Inside a robot's fingertip, this core carries a touch film and a rubber cap on a steel root. Datum: the middle joint's axis; z to the tip, y to the back.

Root: a tang 5.2 mm wide and 4 mm thick reaches z 15.5. Its back face is at y 0.6 at z 6 and leans 10° toward the pad. It has an M2 thread from the back at z 11, and its edges are rounded to 0.9 mm. The root's shoulder slopes from (y 4.5, z 3) to (-9.4, 10).

Film: 6 mm wide, up to z 41. It bends only about lines across the finger.

Cap: 1.2 mm thick, slipped on from the tip, and it must not creep off. Its outside is 14.2 mm wide with y -9.4 to 3.8 at z 10, and 13.6 mm with y -14.2 to -1.4 at z 28; it ends at z 45.5.

Load: 80 N on the pad at z 39.5, toward the back. 3,000 a year.

The load bends the seat over the tang's end with 80 N × 24 mm, or 1.9 N m. I estimate a peak of about 62 MPa, still to be tested. That is too much for PC-ABS, so this seat is moulded in PA6 with 30% glass.

The pad side is a chain of flat facets, so the film bends only across the finger. The wall under it is whole. Behind it, two hollows with a 1.2 mm rib between them keep that wall near 1.6 mm and save it from sinking. They start 1.5 mm above the socket's end. Other walls stay thicker: up to 2.7 mm beside the hollows, 3.2 mm beside the socket and nearly 4 mm at the tip. Sink marks there lie under the cap. Before the socket, the film's wall grows from 1.2 mm at the shoulder to about 2.3 mm at the socket's end, where the crush ribs add 0.8 mm. A sink mark there would lie under the film, so the first mouldings must be checked for one. Corners in hollows and socket have a radius of 0.8 mm; only the crush ribs have sharp ones.

The socket tapers toward its end and fits the tang closely there from side to side, with 0.05 mm a side. But on the pad side its wall leaves about 0.6 mm before the tang's end. With that gap open, the load would hang on the screw: 80 N × 34.6 mm over a lever of 6.1 mm, or about 450 N. Tightened to 0.08 N m, an M2 screw clamps with only about 200 N, and the seat would work loose. So two crush ribs 0.8 mm high stand on the socket's front, and a hand press pushes the seat home until the tang's end has crushed them by about 0.16 mm. The tang's end then takes the load: 80 N × 34.6 mm over a lever of 9.7 mm, or about 285 N. On two ribs 1.2 mm wide, over a length of some 1.3 mm, that is about 90 MPa. Moist PA6 with 30% glass holds about 110 MPa, so the ribs must be watched in the load test too. One M2 screw with a flat wafer head sits in a recess in the back and presses the plastic without wedging it.

A bead 0.35 mm high round the seat's back and sides at z 14.2 to 15.4 catches the cap.

The part in build123d (millimetres):

```python
"""Sensor seat."""

import math
from bisect import bisect
from collections import namedtuple
from functools import cache
from itertools import accumulate
from build123d import *

Tip = namedtuple("Tip", "rows dome hem facet tang_y tang_w dots film")
UP = (0, 0, 1)
RIGHT = (1, 0, 0)
BACK = (0, 1, 0)
FRONT = (0, -1, 0)
CLEAR = {1.6: 1.8, 2: 2.2, 2.5: 2.7, 3: 3.4, 4: 4.5}
SEAT_HEAD = (5, 0.6)
TIPS = {
    "long": Tip([(1, 7, -8.6, 4.6), (10, 7.1, -9.4, 3.8), (20, 7, -11.4, 1.8), (28, 6.8, -14.2, -1.4), (34.5, 6.5, -17, -4.9), (45.5, 6.2, -19.2, -7.8)], 6,
                ((4.5, 3), (-9.4, 10)), [(-6, 4), (-8.6, 20), (-16.4, 39.5), (-20, 47)], 0.6, 5.2, (25, 8, 4), (6, 41)),
    "short": Tip([(1, 7, -8.6, 4.6), (10, 7.1, -9.4, 3.9), (16, 6.9, -11.3, 2.1), (21, 6.7, -13.9, -1.3), (31.5, 6.3, -16.4, -4.6)], 6,
                 ((4.5, 3), (-9.4, 10)), [(-6, 4), (-8.3, 16), (-13.6, 25.5), (-17.5, 33)], 0.6, 5.2, (16, 5, 4), (6, 26.5)),
    "thumb": Tip([(1, 8.3, -14.8, 3.5), (8, 8.7, -15.2, 2.9), (13, 8.6, -14.8, 2.1), (17, 8.4, -13.9, 1.4), (28, 7.8, -12.5, 0.6)], 7,
                 ((3.6, 3.3), (-14.5, 5.5)), [(-12, 1), (-11.8, 14), (-9.6, 21), (-6.5, 30)], -0.6, 9, (12, 7, 5), (8, 23.5)),
}
CAP_WALL = 1.2
SEAT_WALL = 1.6
BEAD_Z, BEAD_H = (14.2, 15.4), 0.35  # the seat's bead, behind which the cap catches
SEAT_RIB = 1.2  # between the two hollows in the seat's back
SEAT_R = 0.8
CRUSH_X, CRUSH_H = (0.5, 1.7), 0.8  # two ribs before the tang's end, which takes the load on them: inner and outer side, height
TANG_FOOT = 6
TANG_TOP = 15.5
TANG_LEAN = 10
TANG_SCREW_Z = 11


def outline(*circles):
    """The face inside a belt that runs anticlockwise round circles (u, v, r): r > 0 bulges, r < 0 is a hollow, none a corner."""
    ring = [(Vector(c[0], c[1]), c[2] if len(c) > 2 else 0) for c in circles]
    runs = []
    for (a, ra), (b, rb) in zip(ring, ring[1:] + ring[:1]):
        turn = math.atan2(b.Y - a.Y, b.X - a.X) - math.acos((ra - rb) / (b - a).length)
        out = Vector(math.cos(turn), math.sin(turn))
        runs.append((a + out * ra, b + out * rb))
    edges = []
    for (a, b), (c, _) in zip(runs, runs[1:] + runs[:1]):
        edges += [Edge.make_line(a, b), *([Edge.make_tangent_arc(b, (b - a).normalized(), c)] if (c - b).length > 1e-6 else [])]
    return Face(Wire(edges))


def along_x(face, x0, x1, mode=Mode.ADD):
    """Extrudes a sketch in (y, z)."""
    return extrude(Plane.YZ.offset(x0) * face, x1 - x0, dir=RIGHT, mode=mode)


def across(face, width, mode=Mode.ADD):
    return along_x(face, -width / 2, width / 2, mode)


def oblong(u0, u1, v0, v1, r=0):
    return outline((u0 + r, v0 + r, r), (u1 - r, v0 + r, r), (u1 - r, v1 - r, r), (u0 + r, v1 - r, r))


def head_recess(at, out, head):
    """Moulded room for an M2 screw with a wafer head, whose top lies at that place."""
    wide, high = head
    profile = [(0, -4), (CLEAR[2], -4), (CLEAR[2], -high), (wide + 0.2, -high), (wide + 0.4, 4), (0, 4)]
    return facing(at, out) * Solid.revolve(Plane.XZ * Face(Wire.make_polygon([(d / 2, z) for d, z in profile])), 360, Axis.Z)


def pierce(shape, start, way):
    """Where a ray from start first meets the shape."""
    return min((point for point, _ in shape.find_intersection_points(Axis(start, way)) if (point - Vector(start)).dot(Vector(way)) > 0), key=lambda p: (p - Vector(start)).length)


def section(x, y0, y1, z0, z1, n, mid, slope):
    """The outline across X at x: y0 to y1 wide at height mid, z0 to z1 high. n: 2 an ellipse, 3 full, 6 nearly square; (above, below). Both halves lean in from mid by slope, the draft."""
    y, half, edges = (y0 + y1) / 2, (y1 - y0) / 2, []
    for high, power in zip((z1 - mid, z0 - mid), n):
        lean = min(slope * abs(high), 0.6 * half)
        turns = [k * math.pi / 400 for k in range(401)]
        rise = [abs(math.sin(t)) ** (2 / power) if 0 < k < 400 else 0 for k, t in enumerate(turns)]
        fine = [Vector(x, y + (half - lean * r) * math.copysign(abs(math.cos(t)) ** (2 / power), math.cos(t)), mid + high * r) for t, r in zip(turns, rise)]
        run = [0, *accumulate((b - a).length for a, b in zip(fine, fine[1:]))]
        spots = [(bisect(run, s := run[-1] * k / 12) - 1, s) for k in range(1, 12)]
        points = [fine[0], *(fine[i] + (fine[i + 1] - fine[i]) * ((s - run[i]) / (run[i + 1] - run[i])) for i, s in spots), fine[-1]]
        ways = [Vector(0, -lean, way * high).normalized() * (run[-1] / 12) for way in (1, -1)]
        edges.append(Edge.make_spline(points, ways, parameters=list(range(13)), scale=False))
    return Wire(edges)


def between(rows, steps, stations):
    """Rows of numbers at stations along the steps, on curves that pass through the given ones and never overshoot them."""
    rates = [[(v - u) / h for u, v in zip(a, b)] for a, b, h in zip(rows, rows[1:], steps)]
    slopes = [rates[0], *([2 * p * q / (p + q) if p * q > 0 else 0 for p, q in zip(a, b)] for a, b in zip(rates, rates[1:])), rates[-1]]
    out = []
    for s in stations:
        k = 0
        while k < len(steps) - 1 and s > steps[k]:
            s, k = s - steps[k], k + 1
        t, h = s / steps[k], steps[k]
        out.append([(1 + 2 * t) * (1 - t) ** 2 * a + t * (1 - t) ** 2 * h * p + t * t * (3 - 2 * t) * b + t * t * (t - 1) * h * q for a, b, p, q in zip(rows[k], rows[k + 1], slopes[k], slopes[k + 1])])
    return out


def even(rows, steps, count):
    return between(rows, steps, [i * sum(steps) / (count - 1) for i in range(count)])


def body(rows, wall=0, dome=0, draft=1.5, count=20):
    """A smooth solid along z through rows (z, x0, x1, front, back, fullness, widest y). With wall: what lies that far inside it. dome closes the upper end."""
    near = lambda rows, k: (rows[max(k - 1, 0)], rows[min(k + 1, len(rows) - 1)])
    rows = [(r[0], *(r[i] + wall * math.hypot(1, (b[i] - a[i]) / (b[0] - a[0])) * (1 if i % 2 else -1) for i in range(1, 5)), *r[5], r[6]) for k, r in enumerate(rows) for a, b in [near(rows, k)]]
    if dome:
        z, x0, x1, y0, y1, *fullness, mid = rows.pop()
        lean = 0.8 * (mid - rows[-1][-1]) / (z - dome - rows[-1][0])
        for f in (1, 0.97, 0.9, 0.8, 0.65, 0.5, 0.3, 0.12):
            rise = (dome - wall) * math.sqrt(1 - f * f)
            y = mid + lean * rise * (1 - 0.3 * rise / dome)
            rows.append((z - dome + rise, x0 * f, x1 * f, y + (y0 - mid) * f, y + (y1 - mid) * f, *(2 + (n - 2) * f for n in fullness), y))
    rows = even(rows, [math.hypot(b[0] - a[0], max(abs(v - u) for u, v in zip(a[1:5], b[1:5]))) for a, b in zip(rows, rows[1:])], count)
    upright = Plane((0, 0, 0), UP, BACK)
    return Solid.make_loft([upright * section(*r[:5], r[5:7], r[7], math.tan(math.radians(draft))) for r in rows])


def facing(at, out):
    """A screw's place: its head looks out."""
    return Plane(at, z_dir=out).location


def hem_z(tip, y):
    (y0, z0), (y1, z1) = tip.hem
    return z0 + (z1 - z0) * (y - y0) / (y1 - y0)


def tang_back(tip, z):
    return tip.tang_y - (z - TANG_FOOT) * math.tan(math.radians(TANG_LEAN))


@cache
def tip_body(kind, wall):
    tip = TIPS[kind]
    return body([(z, -half, half, front, back, (2.5, 2.7), (front + back) / 2) for z, half, front, back in tip.rows], wall, tip.dome, count=26)


def below_hem(tip):
    return outline((-30, -10), (15, -10), (15, hem_z(tip, 15)), (-30, hem_z(tip, -30)))


def before_facet(tip, by=0):
    facet = [(y - by, z) for y, z in tip.facet]
    return outline(*facet, (-30, facet[-1][1]), (-30, facet[0][1]))


def facet_y(tip, z):
    return next(y0 + (y1 - y0) * (z - z0) / (z1 - z0) for (y0, z0), (y1, z1) in zip(tip.facet, tip.facet[1:]) if z <= z1)


@cache
def bead(kind, more=0):
    with BuildPart() as ring:
        add(tip_body(kind, CAP_WALL - BEAD_H))
        across(oblong(-30, 15, BEAD_Z[0] - more, BEAD_Z[1] + more), 30, Mode.INTERSECT)
    return ring.part


@cache
def seat_socket(kind):
    """For the tang, from below."""
    tip, top = TIPS[kind], TANG_TOP + 0.1
    front = max(facet_y(tip, z) for z in (tip.hem[1][1] - 1, top)) + SEAT_WALL - 0.3
    with BuildPart() as socket:
        loft([Plane.XY.offset(z) * oblong(-half, half, y, tang_back(tip, z)) for z, half, y in ((-10, tip.tang_w / 2 + 0.3, front - 0.25), (top, tip.tang_w / 2 + 0.05, front))])
        fillet(socket.edges().filter_by_position(Axis.Z, 0, top + 1), SEAT_R)
        crush = outline((front - 1, top - 4.4), (front + CRUSH_H - 0.06, top - 2.6), (front + CRUSH_H + 0.06, top + 1), (front - 1, top + 1))  # with draft for the core
        for side in (1, -1):
            along_x(crush, *sorted(side * x for x in CRUSH_X), Mode.SUBTRACT)
    return socket.part


@cache
def seat_hollows(kind):
    """Two hollows in the back thin the walls; the wall under the touch film is whole."""
    tip, slope = TIPS[kind], math.tan(math.radians(1))
    low, high = TANG_TOP + SEAT_WALL, tip.rows[-1][0] - tip.dome + 1
    half = tip.rows[-1][1] - CAP_WALL - SEAT_WALL - 0.3

    def trough(z, side, end=0):
        floor = facet_y(tip, z) + SEAT_WALL
        corners = [(SEAT_RIB / 2, floor, z), (half, floor, z), (half + 25 * slope, floor + 25, z + end * 25 * slope), (SEAT_RIB / 2 - 12 * slope, floor + 25, z + end * 25 * slope)]
        return Wire.make_polygon([(side * x, y, z) for x, y, z in corners])

    hollows = [Solid.make_loft([trough(low, side, -1), *(trough(z, side) for _, z in tip.facet if low + 1 < z < high - 1), trough(high, side, 1)], ruled=True) for side in (1, -1)]
    return [hollow.fillet(SEAT_R, hollow.edges().filter_by(lambda edge: edge.bounding_box().min.Y < 0)) for hollow in hollows]


def seat_screw(kind):
    """The top of its head lies just under the seat's back."""
    return 0, pierce(tip_body(kind, CAP_WALL), (1.5, 20, TANG_SCREW_Z + 2), FRONT).Y - 0.05, TANG_SCREW_Z


kind = "long"

with BuildPart() as seat:
    add([tip_body(kind, CAP_WALL), bead(kind)])
    across(below_hem(TIPS[kind]), 30, Mode.SUBTRACT)
    across(before_facet(TIPS[kind]), 30, Mode.SUBTRACT)
    add([seat_socket(kind), *seat_hollows(kind)], mode=Mode.SUBTRACT)
    add(head_recess(seat_screw(kind), BACK, SEAT_HEAD), mode=Mode.SUBTRACT)

result = seat.part
```
